Cables and an air hose, up to 24 mm thick, come along the floor to a robot's pedestal and climb its wall in an open tray 200 mm wide, and this part closes one flank of that tray. Taking the corner between the wall and the top of the pedestal's 20 mm floor plate as zero, the tray's 2 mm bottom sheet runs down the wall from 442 to 202 mm height, turns outward on an outside radius of 202 mm, and ends level, 262 mm from the wall; the flank is welded along its edge and must keep the cables in without a sharp rim. It carries only the cables' sideways push, in oily air, and 600 are needed a year.

Almost no load acts here, so thin sheet is enough: 2 mm DC01, the same thickness as the bottom it is welded to, so that both edges heat alike. The outer edge follows the bottom sheet exactly, down the wall, round the 202 mm radius and out to 262 mm, which makes the flank its own gauge for the weld.

The free edge lies 60 mm inside that line. This is more than twice the thickest cable, so the bundle stays below the rim. In the bend it follows a 140 mm radius, which keeps the depth nearly even. The free corners are rounded to 3 mm.

Eight slots of 8 by 32 mm, in two columns, pierce the upright leg, the lowest two reaching 21 mm into the bend, and can take straps. The blank is flat and has no bends, so one laser program serves both flanks. Brushing takes 0.25 mm off the cut edges, so they don't chafe cable jackets, and paint follows after welding.

The model, in CadQuery:

```python
"""Tray side, drawn lying flat: x runs out from the wall, y up from the floor plate."""

import cadquery as cq

BRUSHED_EDGE = 0.25  # what the deburring brush takes off the cut edges of sheet
TRAY_DEEP = 60
TRAY_T = 2
TRAY_R = 200
TRAY_DROP = 240
TRAY_RUN = 60

TRAY_H, TRAY_OUT = TRAY_DROP + TRAY_R + TRAY_T, TRAY_RUN + TRAY_R + TRAY_T

outline = (
    cq.Workplane("XY")
    .moveTo(0, TRAY_H)
    .lineTo(0, TRAY_R + TRAY_T)
    .tangentArcPoint((TRAY_R + TRAY_T, 0), relative=False)
    .lineTo(TRAY_OUT, 0)
    .lineTo(TRAY_OUT, TRAY_DEEP - 3)
    .tangentArcPoint((TRAY_OUT - 3, TRAY_DEEP), relative=False)
    .lineTo(TRAY_R, TRAY_DEEP)
    .tangentArcPoint((TRAY_DEEP, TRAY_R), relative=False)
    .lineTo(TRAY_DEEP, TRAY_H - 3)
    .tangentArcPoint((TRAY_DEEP - 3, TRAY_H), relative=False)
    .close()
)

windows = (
    cq.Workplane("XY")
    .pushPoints([(x, TRAY_H - 35 - 70 * k) for x in (18, 42) for k in range(4)])
    .rect(8, 32)
    .extrude(TRAY_T)
    .edges("|Z")
    .fillet(3)
)

result = outline.extrude(TRAY_T).cut(windows).faces("|Z").edges().chamfer(BRUSHED_EDGE)
```
